Two identical upright plates, 10 mm apart inside, carry the nodding head of a table-top animatronic on an ABS platform 2 mm thick. Heights are from the platform's top, distances forward from the front face of an ABS back plate, 56 mm high, that each plate also joins. The head's pivot, an M3 screw through a 10 mm long bush between the plates, is at 42 forward, 80.4 up. The platform has slots 12.2 × 2.2 mm centred at 17 and 81 forward. Two 3 × 9 mm cross stays sit at (74, 36.4) and (39, 42.4); the second stops the head with up to 25 N forward, shared by both plates. One plate's outer face also takes a cable ring, 3 to 5 forward and 84 to 99 up, and a gusset, 54 to 56 forward and up to 89 up. The lower lip swings back to 95 forward at 73 up and, up to 60 forward, servos pass above 110. Make 40 a year.

The plate is a tapered side frame, laser-cut from 2 mm ABS so that it cements to its ABS neighbours. One drawing serves both sides.

Its foot is 98 mm long, which spreads the head's tipping over the platform, and two 12 mm tabs locate it in the slots. The front edge can't go straight up: the lip swings back to 95 mm and would strike it. It slopes back instead, to 55 mm forward at the top. The rear edge stays straight up to 100 mm, to give the cable ring a face to sit on. The plate ends at 105 mm, under the servos.

The pivot hole is 3.2 mm, smaller than the bush, so the screw clamps the plates onto the bush's ends and the head swings freely between them. The stays pass through closed slots of 3.1 × 9.1 mm. Half the stop force, 12.5 N, then bears on 2 × 9 mm of slot wall at 0.7 MPa, and the cement doesn't carry it alone.

The model, in FreeCAD:

```python
"""Cheek, in side view: x runs forward and y up. The platform's top is at y = 69.6, the back plate's front face at x = -47."""

import FreeCAD as App
import Part
from FreeCAD import Vector

SHEET = 2
PLATE = 3
M3_HOLE = 3.2
HORN_TOP = 17
DECK_Z = 50
NECK_FLOAT = 0.6  # play in height between the platform and the servo horn under it, which turns it
PLATFORM_LOW = DECK_Z + HORN_TOP + NECK_FLOAT
PLATFORM_Z = PLATFORM_LOW + SHEET
BACK_Y = -47  # front face of the back plate
CHEEK_OUTLINE = [(BACK_Y, PLATFORM_Z), (51, PLATFORM_Z), (8, 175), (-42, 175), (BACK_Y, 170)]
TAB = 12
CHEEK_TABS = (-30, 34)
STAY_AT, STAY_H = (27, 106), 9
STOP_AT = (-8, 112)  # a second stay, which stops the head as it tips back
NOD_AXIS = (-5, 150)


def holes(places, d):
    """Round holes through the sheet."""
    return [Part.makeCylinder(d / 2, SHEET + 2, Vector(x, y, -1)) for x, y in places]


outline = Part.makePolygon([Vector(x, y, 0) for x, y in CHEEK_OUTLINE + CHEEK_OUTLINE[:1]])
cheek = Part.Face(outline).extrude(Vector(0, 0, SHEET))

tabs = [Part.makeBox(TAB, SHEET, SHEET, Vector(y - TAB / 2, PLATFORM_LOW, 0)) for y in CHEEK_TABS]
cheek = cheek.multiFuse(tabs).removeSplitter()

slot_w, slot_h = PLATE + 0.1, STAY_H + 0.1
slots = [
    Part.makeBox(slot_w, slot_h, SHEET + 2, Vector(x - slot_w / 2, y - slot_h / 2, -1))
    for x, y in (STAY_AT, STOP_AT)
]
cheek = cheek.cut(slots + holes([NOD_AXIS], M3_HOLE))

result = cheek
Part.show(result)
```
